A stacker's fork carriage hangs on two chains. Each ends in an M12 threaded anchor, and the carriage needs a place to hold it, left and right. The datum is the anchor's upright axis, with x forward and y outward.

What it must meet:
- The anchor passes through vertically, with a nut above and below.
- A flat upright plate stands ahead, its rear face at x = 48, from y = -10 outward.
- The carriage's side plate has its inner face at y = 68.
- The anchor pulls up with 5.5 kN. Should one chain fail, the other pulls 11 kN, and the lug must not yield.
- The lift cylinder's 72 mm head passes, centred at x = -43.5, y = -85.

Two per truck, 800 a year, preferably one piece for both sides.

The anchor hangs in a corner between two plates, so the lug is a flat piece that fills the corner and is welded along both edges. Laser-cut S355 plate needs nothing more than its outline and a 13 mm hole for the M12.

It reaches 48 mm forward and 68 outward to the plates, and 18 and 22 mm the other ways, enough for the nuts to sit fully on it and well clear of the cylinder's head.

Thickness follows from the broken-chain case. If only the front weld held, 78 mm long, 11 kN at 48 mm would give 528,000 / 2,925 = 181 MPa in 15 mm plate. A 10 mm plate would see 406 MPa and yield. In normal use the 15 mm lug sees half its figure, 90 MPa.

The outline has no upper or lower face, so turned over it serves the other side.

The model, in CadQuery:

```python
"""Chain lug."""

import cadquery as cq

MAST_X = 758.5
CHAIN_Y = 85
PULLEY_D = 76
CHAIN_H = 11
CHAIN_R = (PULLEY_D + CHAIN_H) / 2
FORK_X = 900
FORK_T = 35
FACE_X = FORK_X - FORK_T
FACE_PLATE_T = 12
CHEEK_Y = 168
CHEEK_T = 15
LUG_T = 15

FACE_PLATE_X = FACE_X - 3 - FACE_PLATE_T / 2

x = (-18, FACE_PLATE_X - FACE_PLATE_T / 2 - MAST_X - CHAIN_R)
y = (-22, CHEEK_Y - CHEEK_T - CHAIN_Y)

result = (
    cq.Workplane("XY", origin=(0, 0, -LUG_T / 2))
    .moveTo(x[0], y[0])
    .rect(x[1] - x[0], y[1] - y[0], centered=False)
    .moveTo(0, 0)
    .circle(6.5)
    .extrude(LUG_T)
)
```
